- Rotor shaft of a small robot joint: the motor turns a strain wave gear at up to 3,750 rpm. 180 a year.
- All positions along z from the gear's output face:
  - wave generator, 10.5 to 15.5: 14 mm bore with a flat 6.43 mm from the axis
  - two 15 x 21 x 4 bearings, 16.8 to 20.8 and 30 to 34; their inner rings are 17 mm across outside
  - magnet ring, 21.3 to 28.3: 16 mm bore, bonded
  - brake disc, 36 to 38: bore as the wave generator's, free to slide
  - aluminium encoder ring, 38.5 to 41.7: 12.7 mm bore
- A 10.6 mm cable tube runs through the middle at another speed.
- The gear draws the wave generator towards z = 0 with about 20 N. The motor gives 0.085 N·m.
- Everything but the magnets must come off again.

The cable tube sets the bore: 11.2 mm leaves 0.3 mm all round. Little wall remains outside it, 0.8 mm under the flats, so the shaft is steel. 303 turns cleanly at such sections. It is turned from both ends in a collet, then the flats are milled.

The diameters step down from the middle, so every part slides on from its own end. Wave generator and bearings sit 0.01 mm tight and the encoder ring 0.03 mm, each pressed up to a shoulder, and all can be drawn off. The brake disc's seat is 13.96 mm, so the disc slides. The magnets are bonded on 15.96 mm, against a small collar.

The shoulder for the rear bearing is 16.6 mm across and so touches only the inner ring.

A groove 13.4 mm across and 1.1 mm wide, just ahead of the wave generator, takes a standard 14 mm circlip. That holds the 20 N thrust, which the press fit alone shouldn't have to.

The model, in CadQuery:

```python
"""Small rotor shaft."""

import cadquery as cq

SLIP = 0.04  # play of a pilot or a bonded seat, off the shaft
PRESS = 0.01
RING_PRESS = 0.03

# the small size of arm joint, along z from the gear's output face
gear_l = 16
stator_l = 11
rotor_bore = 16
brake_l = 6

GEAR_PLATE_T = 2.5
PLATE_LIP = 0.8
SPRING_T = 0.5
BEARING_BORE = 15
BEARING_W = 4
SHAFT_END_D, SHAFT_BORE, SHAFT_FLAT, WAVE_L = 14, 11.2, 6.4, 5.5
CIRCLIP_GROOVE_D = 13.4
CIRCLIP_GROOVE_W = 1.1
CIRCLIP_EDGE = 0.9
RING_BORE = 12.7
MOTOR_RING = (-2, 1.2)

bulkhead = gear_l + GEAR_PLATE_T + 0.5 + stator_l
room = bulkhead + BEARING_W + SPRING_T
back = room + brake_l

# From and to, along the shaft, of the flats that drive the wave generator and the brake disc.
z0, z1 = gear_l - WAVE_L - CIRCLIP_GROOVE_W - CIRCLIP_EDGE, gear_l - 0.5
z2, z3 = room, back + MOTOR_RING[0]

nose, journal, last = (SHAFT_END_D + PRESS) / 2, (BEARING_BORE + PRESS) / 2, (RING_BORE + RING_PRESS) / 2
seat, tail, bore, z4 = (rotor_bore - SLIP) / 2, (SHAFT_END_D - SLIP) / 2, SHAFT_BORE / 2, back + MOTOR_RING[1]
front = gear_l + PLATE_LIP + BEARING_W
groove = [
    (nose, z0 + CIRCLIP_EDGE),
    (CIRCLIP_GROOVE_D / 2, z0 + CIRCLIP_EDGE),
    (CIRCLIP_GROOVE_D / 2, gear_l - WAVE_L),
    (nose, gear_l - WAVE_L),
]
profile = [
    (bore, z0), (nose - 0.3, z0), (nose, z0 + 0.3), *groove, (nose, z1),
    (journal - 0.3, z1), (journal, z1 + 0.3), (journal, front), (seat, front),
    (seat, bulkhead - 1.7), (seat + 0.7, bulkhead - 1.7), (seat + 0.7, bulkhead - 0.7),
    (8.3, bulkhead - 0.7), (8.3, bulkhead),
    (journal, bulkhead), (journal, z2 - 0.3), (journal - 0.3, z2),
    (tail, z2), (tail, z3 - 0.3), (tail - 0.3, z3),
    (last, z3), (last, z4 - 0.3), (last - 0.3, z4), (bore, z4),
]

part = cq.Workplane("XZ").polyline(profile).close().revolve(360, (0, 0, 0), (0, 1, 0))

for start, end in ((z0, z1), (z2, z3)):
    flat = (
        cq.Workplane("XY")
        .box(SHAFT_END_D - SHAFT_FLAT, 2 * nose, end - start, centered=(False, True, False))
        .translate((SHAFT_FLAT, 0, start))
    )
    part = part.cut(flat)

result = part
```
